A robot wrist turns its tool on two bearings, with cables and air passing through the middle. Heights are from the tool's mounting face, upward, in mm.

- Tool interface below: ISO 9409-1-31.5-4-M5, with a 20 mm recess, four M5 threads on a 31.5 mm circle and one 5 mm dowel.
- A loose stop ring, 40.5 mm in bore and 6 mm thick, floats round the flange.
- Bearings: two 6902 (15 × 28 × 7), from 7 to 14 and from 22 to 29; inner rings 19.2 mm in outside diameter. A spacer 7.95 mm long lies between the inner rings, and an 8 mm shoulder of the housing between the outer ones, so that the nut takes up the play. The fixed housing begins at 7.
- Belt wheel: bore 15, from 29 to 48.8, with an M3 set screw at 45.8. A KM2 lock nut (M15 × 1, 5 thick) above it clamps wheel and bearings; threadlocker secures it, so the shaft needs no keyway for a tab washer.
- Through the middle: five cores of 0.8 mm and a 3 mm tube, free to twist.
- Torque 4 N m at most; tilting moment 4 N m, with acceleration.
- 150 a year.

The bearings fix the outside at 15 mm and the cables want all the bore they can get. With a 10 mm bore the 2.5 mm wall still has a section modulus of 266 mm³. The tilt gives 4,000 / 266 = 15 MPa and the torque about 8 MPa, so strength leaves room. Stainless 303 turns cleanly and keeps the bright flange from rusting.

Shaft, thread and flange are turned on the bar in one chucking, so they run true; the flange's face and recess follow in soft jaws. The shaft is 14.99 mm in diameter, for bearings that slide on. The flange is 40 mm across and 6 mm thick, which suits the loose ring. Above it, a 19 mm collar, 1 mm high, bears on the inner ring only and keeps the flange off the housing.

At 56 mm overall, the shaft stands 2.2 mm out of the nut. A flat 0.5 mm deep and 4.5 mm long takes the set screw, so its burr can't jam the wheel on removal.

The bore's lower edge, on the floor of the recess, has a 0.5 mm chamfer, like the upper edge. Left sharp, it could chafe the cores and the tube as they twist.

CAD program (OpenSCAD, mm):

```openscad
// Spindle. Hollow, with the tool flange below, a flat for the pulley and M15 x 1 for the lock nut

$fn = 96;
eps = 0.01;

SHAFT_FLAT = 0.5;
W_WHEEL = [48, 3, 22.5, 10, 15, 26];  // GT3, without flanges
FLANGE_T = 0.8;
HUB_L = 6;
WHEEL_NOSE = 3;
WRIST_BEARING = [15, 28, 7, 19.2];
BOSS_H = 22;
W_BELT_Z = BOSS_H + WHEEL_NOSE + W_WHEEL[3] / 2;

// tool flange to ISO 9409-1-31.5-4-M5
TOOL_D = 40;
TOOL_T = 6;
TOOL_RECESS = 20;
TOOL_CIRCLE = 31.5;
TOOL_SCREW = 5;
TOOL_PIN = 5;
TOOL_GAP = 1;

SPINDLE_L = 56;
SPINDLE_BORE = 10;
SPINDLE_FLAT_W = 4.5;
TOOL_SCREWS = [for (a = [45:90:315]) TOOL_CIRCLE / 2 * [cos(a), sin(a)]];
SPINDLE_FLAT_Z = TOOL_T + TOOL_GAP + W_BELT_Z + W_WHEEL[3] / 2 + FLANGE_T + HUB_L / 2;

module block(x0, x1, y0, y1, z0, z1) {
    translate([x0, y0, z0])
        cube([x1 - x0, y1 - y0, z1 - z0]);
}

// Cutters for holes through a plate that stands on z = 0.
module holes(points, d, depth) {
    for (p = points)
        translate([p[0], p[1], -eps])
            cylinder(d = d, h = depth + 2 * eps);
}

module spindle_profile() {
    r = (WRIST_BEARING[0] - 0.01) / 2;
    flange = TOOL_D / 2;
    collar = TOOL_T + TOOL_GAP;
    inside = SPINDLE_BORE / 2;
    recess = TOOL_RECESS / 2;

    // both ends of the bore are chamfered, to spare the cores and the tube
    polygon([
        [inside + 0.5, SPINDLE_L],
        [r - 0.8, SPINDLE_L],
        [r, SPINDLE_L - 0.8],
        [r, collar],
        [9.5, collar],
        [9.5, TOOL_T],
        [flange, TOOL_T],
        [flange, 0.5],
        [flange - 0.5, 0],
        [recess + 0.5, 0],
        [recess, 0.5],
        [recess, 3],
        [inside + 0.5, 3],
        [inside, 3.5],
        [inside, SPINDLE_L - 0.5]
    ]);
}

module spindle() {
    difference() {
        rotate_extrude()
            spindle_profile();
        block(WRIST_BEARING[0] / 2 - SHAFT_FLAT, 10, -5, 5,
              SPINDLE_FLAT_Z - SPINDLE_FLAT_W / 2, SPINDLE_FLAT_Z + SPINDLE_FLAT_W / 2);
        holes(TOOL_SCREWS, TOOL_SCREW, TOOL_T);
        holes([[0, -TOOL_CIRCLE / 2]], TOOL_PIN, TOOL_T);
    }
}

spindle();
```
